When a breaker's contacts part, the arc should move away from the mechanism and into a stack of steel plates. This part shields the copper strap beside and behind the fixed contact, so that the arc does not settle there. The datum is the contact's centre on the strap's upper face, with x toward the line end.

- Contact: 8 × 8 mm, 1.5 mm high; it must stay free to meet its partner.
- Strap: 14 mm wide, flat from x = −7 to 10. Behind −7 it curves down and back, and reaches x = −12.8.
- The strap ahead of the contact must stay bare for the arc to run on.
- Side walls: 18.4 mm apart behind x = −9.6, and 21.2 mm ahead of it.
- Closed moving arm: 2.7 mm above the strap at x = −12.8.
- Arc heat for some milliseconds; 600 V.
- Needed: 300,000 a year.

The shield meets the arc itself, so it must not char into a conducting track. Vulcanised fibre suits this, and it can be cut flat with a steel-rule die and bonded to the strap.

It is 1 mm thick. The contact therefore stands 0.5 mm proud, and the closed arm keeps 1.7 mm of clearance. The piece reaches back to x = −12.8, over the whole curve of the strap. Its 18 mm width overhangs the copper by 2 mm on each side and clears the walls by 0.2 mm at the rear and 1.6 mm beside the contact.

A notch fits around the contact with 0.2 mm of play. It is open toward the line end, where the arc should leave. The two arms beside it are 4.8 mm wide and stop at x = 3, so the strap ahead stays bare.

The model, in FreeCAD:

```python
"""Strap barrier."""

import FreeCAD as App
import Part
from FreeCAD import Vector

FIBRE_T = 1
LOOP_X = 98.2
CONTACT_X = 111
FIXED_W = 8

left = LOOP_X - CONTACT_X
blank = Part.makeBox(3 - left, 18, FIBRE_T, Vector(left, -9, 0))
upright = [e for e in blank.Edges if e.BoundBox.ZLength > FIBRE_T / 2]
blank = blank.makeFillet(1, upright)

# slot for the fixed contact, open towards +x
slot_y = FIXED_W / 2 + 0.2
slot = Part.makeBox(slot_y + 4, 2 * slot_y, FIBRE_T + 2, Vector(-slot_y, -slot_y, -1))

result = blank.cut(slot)
Part.show(result)
```
